This spindle carries the turning head of an electric gripper and encloses the jaws' planetary reducer. Heights are from its lower end, in mm.

- Two bearings, bore 20, width 4, undersides at 9.7 and 21.7.
- It is driven at 2.31:1 by a 26-tooth gear, module 0.5, 21.5 off the axis, at 16 to 21.4. The chamber round it is 31.6 across.
- A ring gear sleeve 20.7 long is pressed in from below: 17.225 across for its first 4, then 17.025. It must not swell the lower bearing's seat.
- The motor's housing screws on below, M20 x 0.5, and clamps the lower bearing.
- The head sits on top at 27.2: four M2 at (±3.77, ±7.40), two 2 mm dowels at (±8, 0).
- An output bearing 12 x 4 lies flush with the top.
- Twist 2.1 N m, push 100 N; greased inside.
- 1,500 a year.

Bearings, gear and ring gear must share one axis, so both journals, the gear's blank and the ring gear's seats are turned on one piece in one chucking. I use 42CrMo4 bar that is already quenched and tempered, so nothing moves after cutting. The 60 teeth are hobbed on the body, 5 mm wide. The twist puts 2,100 / 15 = 140 N on them, about 235 MPa at the root with a form factor of 4.2. Both journals are ground in one holding. A new holding can lose the shared axis, so hobbing and grinding are both done on an arbor that fits the ring gear's seats. The output bearing's seat opens at the other end and is bored last, with the ground journals trued first.

The bore is 17.2 mm up to 14.4 and 17.0 mm from 14.7 to the web. The sleeve therefore presses only at the mouth and in the top 6 mm, and lies free under the lower bearing. A 22 mm shoulder between the journals takes the push. The web above the ring gear has a 10.6 mm bore and is the floor for the output bearing. The thread relief, 19.2 mm across, leaves a 1 mm wall.

CAD program (FreeCAD, mm):

```python
"""Reducer housing. Spindle of the rotation axis, with the main gear round it and the greased grip reducer in it. z = 0 is its lower end; BODY_TOP and the constants ending in _Z count from the gripper's foot, 110.8 below that."""

import math
import FreeCAD as App
import Part
from FreeCAD import Vector

BODY_TOP = 138
EDGE = 0.3
PITCH = {2: 0.4, 2.5: 0.45, 3: 0.5, 4: 0.7}  # ISO 261, coarse
SCREW_M = 2
PIN_D = 2
PIN_HOLE_DEPTH = 4.5
TAP_LEAD = 0.15  # countersink of a thread's mouth
HEAD_CHAMFER = 0.4
PRESSURE_ANGLE, BACKLASH = 20, 0.03
MAIN_GEAR = (0.5, 60, 0, 31)
MAIN_BEARING = (20, 27, 4)  # 6704ZZ
OUTPUT_BEARING = (6, 12, 4)  # MR126ZZ
UPPER_BEARING_Z, LOWER_BEARING_Z = 132.5, 120.5
STACK_D = 22  # all that turns under the gear
GEAR_Z, GEAR_W = 127, 5
HEAD_PCD_R, HEAD_SCREW_ANGLE, HEAD_THREAD = 8.3, 27, 4.7  # at each end of the stroke the jaws leave two screws free
HEAD_PIN_X = 8
HEAD_SCREWS = [(i * HEAD_PCD_R * math.sin(math.radians(HEAD_SCREW_ANGLE)), j * HEAD_PCD_R * math.cos(math.radians(HEAD_SCREW_ANGLE))) for i in (1, -1) for j in (1, -1)]
HEAD_PINS = [(HEAD_PIN_X, 0), (-HEAD_PIN_X, 0)]
WEB_Z, WEB_BORE = 131.5, 10.6
RING_SEAT, RING_BAND = (17, 6), (17.2, 4)  # diameter and length of the ring gear's two seats, either side of the lower main bearing
PLANET_W = 4
CARRIER_T = 2.5
FLOAT = 0.1
STAGE_H = PLANET_W + CARRIER_T + 2 * FLOAT
OUTPUT_Z = 128.3  # underside of the last carrier
CARRIER_Z = [OUTPUT_Z - k * STAGE_H for k in (2, 1, 0)]
PLANET_Z = [z - FLOAT - PLANET_W for z in CARRIER_Z]
RING_Z = PLANET_Z[0]  # lower end of the housing
THREAD_D = 20
THREAD_L = 4.5
THREAD_RELIEF = (19.2, 1.5)


def polar(r, degrees):
    return Vector(r * math.cos(math.radians(degrees)), r * math.sin(math.radians(degrees)), 0)


def flank(gear, r0, r1, backlash):
    """Points (radius, degrees from the tooth's middle) of an involute flank."""
    module, teeth, shift, _ = gear
    angle = math.radians(PRESSURE_ANGLE)
    base = module * teeth / 2 * math.cos(angle)
    half = (math.pi / 2 + 2 * shift * math.tan(angle) - backlash / module) / teeth + math.tan(angle) - angle
    t0, t1 = (math.sqrt(max((r / base) ** 2 - 1, 0)) for r in (r0, r1))
    rolls = [math.sqrt(t0**2 + (t1**2 - t0**2) * (k / 4) ** 1.5) for k in range(5)]
    return [(base * math.hypot(1, t), math.degrees(half - t + math.atan(t))) for t in rolls]


def toothed(gear, backlash=BACKLASH):
    """The outline of a spur gear, with a tooth on +x."""
    module, teeth, shift, tip_d = gear
    root, tip = module * (teeth + 2 * shift - 2.5) / 2, tip_d / 2
    points, step = flank(gear, root, tip, backlash), 360 / teeth
    foot, crest = points[0][1], points[-1][1]
    edges = []
    for a in (k * step for k in range(teeth)):
        rising, falling = Part.BSplineCurve(), Part.BSplineCurve()
        rising.interpolate([polar(r, a - w) for r, w in points])
        falling.interpolate([polar(r, a + w) for r, w in reversed(points)])
        edges += [
            rising.toShape(),
            Part.Arc(polar(tip, a - crest), polar(tip, a), polar(tip, a + crest)).toShape(),
            falling.toShape(),
            Part.Arc(polar(root, a + foot), polar(root, a + step / 2), polar(root, a + step - foot)).toShape(),
        ]
    return Part.Face(Part.Wire(edges))


def lathe_section(*points):
    """Half the section of a turned piece, from (diameter, z); a third number chamfers that corner."""
    corners = [Vector(p[0] / 2, 0, p[1]) for p in points]
    outline = []
    for i, p in enumerate(points):
        corner = corners[i]
        if len(p) == 3:
            for neighbour in (corners[i - 1], corners[(i + 1) % len(corners)]):
                outline.append(corner + (neighbour - corner).normalize() * p[2])
        else:
            outline.append(corner)
    return Part.Face(Part.makePolygon(outline + [outline[0]]))


def sunk(top, d, depth, lead=0.0):
    """A flat-bottomed hole under the point top, with a lead-in."""
    hole = Part.makeCylinder(d / 2, depth, top - Vector(0, 0, depth))
    if lead:
        hole = hole.fuse(Part.makeCone(d / 2, d / 2 + lead, lead, top - Vector(0, 0, lead)))
    return hole


def pilot_depth(m, depth):
    """The tap drill runs on under a blind thread."""
    return round(depth + 1.5 * PITCH[m] + 0.1, 2)


def tapped(top, m, depth, lead=TAP_LEAD):
    """A blind metric thread under the point top."""
    return sunk(top, m, depth, lead).fuse(sunk(top, m - PITCH[m], pilot_depth(m, depth)))


z = lambda height: height - RING_Z
seat, (relief_d, relief_w) = MAIN_BEARING[0], THREAD_RELIEF
lower, bearing_floor = z(LOWER_BEARING_Z + MAIN_BEARING[2]), z(BODY_TOP - OUTPUT_BEARING[2])
housing = lathe_section(
    (RING_BAND[0], 0, EDGE), (THREAD_D, 0, HEAD_CHAMFER), (THREAD_D, THREAD_L), (relief_d, THREAD_L), (relief_d, THREAD_L + relief_w), (seat, THREAD_L + relief_w),
    (seat, lower), (STACK_D, lower), (STACK_D, z(UPPER_BEARING_Z)), (seat, z(UPPER_BEARING_Z)), (seat, z(BODY_TOP), EDGE),
    (OUTPUT_BEARING[1], z(BODY_TOP), EDGE), (OUTPUT_BEARING[1], bearing_floor), (WEB_BORE, bearing_floor), (WEB_BORE, z(WEB_Z)),
    (RING_SEAT[0], z(WEB_Z)), (RING_SEAT[0], z(WEB_Z - RING_SEAT[1])), (RING_BAND[0], z(WEB_Z - RING_SEAT[1] - EDGE)),
).revolve(Vector(0, 0, 0), Vector(0, 0, 1), 360)

gear = toothed(MAIN_GEAR).extrude(Vector(0, 0, GEAR_W))
gear = gear.cut(Part.makeCylinder(seat / 2, GEAR_W + 2, Vector(0, 0, -1)))
gear.translate(Vector(0, 0, z(GEAR_Z)))
housing = housing.fuse(gear).removeSplitter()

for x, y in HEAD_SCREWS:
    housing = housing.cut(tapped(Vector(x, y, z(BODY_TOP)), SCREW_M, HEAD_THREAD))
for x, y in HEAD_PINS:
    housing = housing.cut(sunk(Vector(x, y, z(BODY_TOP)), PIN_D, PIN_HOLE_DEPTH, TAP_LEAD))

result = housing
Part.show(result)
```
